- Hangs a power tool from a work belt up to 40 mm wide and 8 mm thick. It must fit on either side of the tool's foot.
- Datum: the axis of an M3 screw, on the tool's mid-plane; y outward, z up.
- The foot's side lies at y = 31. Round the screw is a flat seat at y = 29, with a nut behind it. The seat is 10.6 mm wide and runs from z = -5.5 up past the slot.
- At z = 9.5 a slot, 34 mm wide and 2 mm high, runs in to y = 23.5. From it two pockets, 7.9 mm wide and 1.7 mm high, go on to y = 18. They are centred 12.75 mm either side of the screw.
- Load: the tool and its pack, and a snag that pulls the hook outward with 50 N at z = -37.5.
- Outdoors, sweat, scratches.
- One per tool: 200,000 a year.

The snag sets the strength. I stamp and bend the hook from 1.5 mm C45 strip, with two prongs 7 mm wide that run 47 mm down before they flare. If one prong takes all 50 N, its top bend sees 50 × 47/(7 × 1.5²/6) = 895 MPa. Soft C45 would stay bent, and so would C45 in its usual quenched and tempered state, which yields near 490 MPa. So the hook is hardened after forming and tempered to 40–45 HRC, where it yields at about 1,100 MPa, then tumbled and coated.

The prongs hang 11 mm from the foot's side, enough for an 8 mm belt. Their tips flare outward by 20 degrees to catch the belt's edge.

Two flat tongues, 7.5 mm wide, go into the pockets and carry the tool's weight. A tab bent down between them, with a 3.4 mm hole, takes the screw, which keeps the tongues from sliding out and shares the load of a snag. Tongues and tab are symmetric about the screw, so the same hook fits both sides. The bends have a 2.5 mm inner radius, well over the sheet's thickness.

The model, in OpenSCAD:

```openscad
// Belt hook. Its origin is the hook screw's axis on the tool's mid-plane.

$fn = 96;

HOOK_SLOT = 9.5;
HOOK_SEAT = 29;
HOOK_SHEET = 1.5;
HOOK_R = 2.5;
HOOK_Y = 43;
HOOK_LENGTH = 47;
HOOK_TIP = 8;
HOOK_FLARE = 20;
HOOK_PRONG = 7;
HOOK_PRONGS = [[-18.5, -22.5], [8, 11.5]];  // middle of each at its root and at its knee
HOOK_TONGUE = [9, 16.5];
HOOK_REACH = 20.5;
HOOK_BAR = [34, 39];
HOOK_TAB = 10;
HOOK_HOLE = 3.4;
HOOK_STRAIGHT = 5;
eps = 0.01;

// A flat piece of the sheet at the slot's height.
module box(x0, x1, y0, y1) {
    translate([x0, y0, HOOK_SLOT - HOOK_SHEET / 2])
        cube([x1 - x0, y1 - y0, HOOK_SHEET]);
}

function unit(v) = v / norm(v);

// The arc of radius r that rounds corner p between its neighbours a and b.
function arc(a, p, b, r) =
    let (
        u = unit(a - p),
        v = unit(b - p),
        half = acos(u * v) / 2,
        centre = p + unit(u + v) * r / sin(half),
        from = p + u * r / tan(half) - centre,
        start = atan2(from.y, from.x),
        sweep = sign(cross(v, u)) * (180 - 2 * half),
        steps = ceil($fn * abs(sweep) / 360)
    )
    [for (i = [0:steps]) centre + r * [cos(start + sweep * i / steps), sin(start + sweep * i / steps)]];

// Bent sheet from its side view [y, z], where a third number is the radius of a rounded corner.
module strip(side_view, width) {
    n = len(side_view);
    flat = [for (p = side_view) [p[0], p[1]]];
    outline = [
        for (i = [0:n - 1])
            each len(side_view[i]) == 3
                ? arc(flat[(i + n - 1) % n], flat[i], flat[(i + 1) % n], side_view[i][2])
                : [flat[i]]
    ];
    translate([-width / 2, 0, 0])
        rotate([90, 0, 90])
            linear_extrude(width)
                polygon(outline);
}

// A prong's outline: straight across its bends, and slanting between the middle two levels.
function prong(root, knee, levels) =
    let (middle = [root, root, knee, knee])
    concat(
        [for (i = [0:3]) [middle[i] - HOOK_PRONG / 2, levels[i]]],
        [for (i = [3:-1:0]) [middle[i] + HOOK_PRONG / 2, levels[i]]]
    );

t = HOOK_SHEET;
inner = HOOK_TONGUE[0];
outer = HOOK_TONGUE[1];
top = HOOK_SLOT + t / 2;
bottom = HOOK_SLOT - t / 2;
knee = HOOK_SLOT - HOOK_LENGTH;
inside = [HOOK_R];
outside = [HOOK_R + t];

// the prongs' sheet, bent down from the bar and flared at the tip
miter = t / 2 * tan(HOOK_FLARE / 2);
tip_y = HOOK_Y + HOOK_TIP * sin(HOOK_FLARE);
tip_z = knee - HOOK_TIP * cos(HOOK_FLARE);
dy = t / 2 * cos(HOOK_FLARE);
dz = t / 2 * sin(HOOK_FLARE);
root_out = [HOOK_Y + t / 2, top];
root_in = [HOOK_Y - t / 2, bottom];
knee_in = [HOOK_Y + t / 2, knee + miter];
knee_out = [HOOK_Y - t / 2, knee - miter];

module sheet() {
    strip([
        [HOOK_BAR[1] - eps, top],
        concat(root_out, outside),
        concat(knee_in, inside),
        [tip_y + dy, tip_z + dz],
        [tip_y - dy, tip_z - dz],
        concat(knee_out, outside),
        concat(root_in, inside),
        [HOOK_BAR[1] - eps, bottom]
    ], 60);
}

// cut to the two prongs
levels = [15, HOOK_SLOT - HOOK_STRAIGHT, knee + HOOK_STRAIGHT, knee - 15];

module prongs() {
    intersection() {
        sheet();
        for (middle = HOOK_PRONGS)
            translate([0, 60, 0])
                rotate([90, 0, 0])
                    linear_extrude(60)
                        polygon(prong(middle[0], middle[1], levels));
    }
}

// bar and tongues
module bar() {
    box(HOOK_PRONGS[0][0] - HOOK_PRONG / 2, outer, HOOK_BAR[0], HOOK_BAR[1]);
    for (x = [-outer, inner])
        box(x, x + outer - inner, HOOK_REACH, HOOK_BAR[0] + eps);
}

// screw tab
tab_out = [HOOK_SEAT, top];
tab_in = [HOOK_SEAT + t, bottom];

module tab() {
    strip([
        [HOOK_BAR[0] + eps, top],
        concat(tab_out, outside),
        [HOOK_SEAT, 0],
        [HOOK_SEAT + t, 0],
        concat(tab_in, inside),
        [HOOK_BAR[0] + eps, bottom]
    ], HOOK_TAB);
    translate([0, HOOK_SEAT + t, 0])
        rotate([90, 0, 0])
            cylinder(h = t, d = HOOK_TAB);
}

difference() {
    union() {
        prongs();
        bar();
        tab();
    }
    translate([0, HOOK_SEAT + t + eps, 0])
        rotate([90, 0, 0])
            cylinder(h = t + 2 * eps, d = HOOK_HOLE);
}
```
